Needed: a mount for an upright track on the inside of a kiosk's 2 mm aluminium side wall.
- The track is 410 mm long and 48 mm wide. Its back must stand 12 mm off the wall. Four M4 screws hold it, on a pattern 370 x 33 mm.
- Two tracks together carry about 10 kg of shelves, screen and camera, which guests' knocks must not shake.
- The wall is thin and flat, and its outside carries printed film: no fixing may show there.
- On the right wall, an opening's upper edge lies 1 mm below the track's lower end. A removable drawer front behind it, 3 mm in from the wall's inner face, ends 4.5 mm below the track; it must rise some 70 mm to leave the pins that it hangs on. The mount must keep that front from being lifted off while it is shut.
- Access for nuts ends once the mount is on the wall.
- 200 pieces a year.

The wall needs stiffening as much as the track needs a seat, so one piece does both. It is a channel folded from 2 mm 5052-H32, with its two edges welded to the wall. Nothing passes through the skin, but the heat of full seams would draw the 2 mm sheet and show under the film. So the edges are welded in short stitches, about 20 mm in every 80, and the outside is dressed flat before the film goes on.

The channel is 12 mm high, as the track requires, and 64 mm wide, which leaves 8 mm beside the track on each side. With the wall it closes to a box. A 64 mm strip of bare wall has a second moment of 43 mm⁴; the two skins 12 mm apart give about 9,200, some 200 times as much.

It is as long as the track, 410 mm. On the right wall its lower end therefore stands 4.5 mm over the drawer front and blocks it from lifting.

Four 5.4 mm holes take M4 clinch nuts, pressed in from behind, so the track can be screwed on from the front.

The part in CadQuery (millimetres):

```python
"""Wall bracket. A channel along x, whose edges are welded to the wall at z = 0."""

import cadquery as cq

SHEET, SHEET_R = 2, 2  # aluminium sheet and its bend radius
CLINCH = {2.5: (4.2, 6.3, 1.5), 3: (4.2, 6.3, 1.5), 4: (5.4, 7.9, 2), 5: (6.4, 8.7, 2), 6: (8.7, 11, 4)}  # shank, body, height
TRACK_L = 410
TRACK_SCREWS = (33, 370)
BRACKET_W, BRACKET_H = 64, 12  # carries a track and stiffens the wall


inside = (
    cq.Workplane("XY")
    .box(TRACK_L, BRACKET_W - 2 * SHEET, BRACKET_H - SHEET, centered=(True, True, False))
    .edges("|X and >Z")
    .fillet(SHEET_R)
)
bracket = (
    cq.Workplane("XY")
    .box(TRACK_L, BRACKET_W, BRACKET_H, centered=(True, True, False))
    .edges("|X and >Z")
    .fillet(SHEET_R + SHEET)
    .cut(inside)
    .faces(">Z")
    .workplane(origin=(0, 0, BRACKET_H))
    .rarray(*reversed(TRACK_SCREWS), 2, 2)
    .hole(CLINCH[4][0])
)

result = bracket
```
